- Part of a vacuum adapter: it joins a large clamped flange to a smaller bolted one that carries a gate valve and turbopump.
- Both flanges are 304L and bored 259 mm. The passage between them must be smooth.
- The space between the flanges' backs may be up to 140 mm.
- Twelve M10 x 45 hexagon bolts, with heads 6.4 mm high and 16 mm across flats, enter the smaller flange from this space. Their circle is 310 mm, and a spanner must reach them.
- Loads: vacuum inside, air outside; 0.3 kN·m of bending from valve and pump; 16 kN·m of twist if the pump seizes.
- Needed: 12 a year.

Bolt access sets the length. An M10 x 45 bolt with its head is 51 mm long and has to be brought in behind the flange. At 111 mm the tube leaves about 60 mm more for fingers and spanner, within the 140 mm allowed.

Inside, 259 mm matches both flanges, so there is no step. A 4 mm wall makes the outside 267 mm, which leaves 12 mm between tube and the corners of the bolt heads.

The worst load is a seized pump: 16 kN·m/(2π x 131.5² x 4) = 37 MPa in shear. Air pressure adds about 3 MPa and bending under 2 MPa, so 4 mm is ample.

I roll it from 304L strip with one welded seam. It has square ends and no holes, and is welded between the two flanges.

The part in build123d (millimetres):

```python
"""Reducer tube."""

from build123d import *

ADD, CUT = Mode.ADD, Mode.SUBTRACT
ISO_K = {250: (290, 12, 261), 400: (450, 17, 400)}  # ISO 1609: outside, thickness, recess
ISO_F = (335, 16, 261)
ISO_TUBE = 267
ISO_BORE = 259
REDUCER_L = 144


def lift(z):
    return Pos(0, 0, z)


def rod(d, z0, z1, places=(Pos(),), mode=ADD):
    """A round boss from z0 to z1 at each place."""
    with Locations(*[place * lift((z0 + z1) / 2) for place in places]):
        Cylinder(d / 2, z1 - z0, mode=mode)


def bore(d, z0, z1, places=(Pos(),)):
    rod(d, z0, z1, places, CUT)


inside = ISO_BORE
outside = ISO_TUBE
height = REDUCER_L - ISO_K[400][1] - ISO_F[1]

with BuildPart() as ring:
    rod(outside, 0, height)
    bore(inside, 0, height)

result = ring.part
```
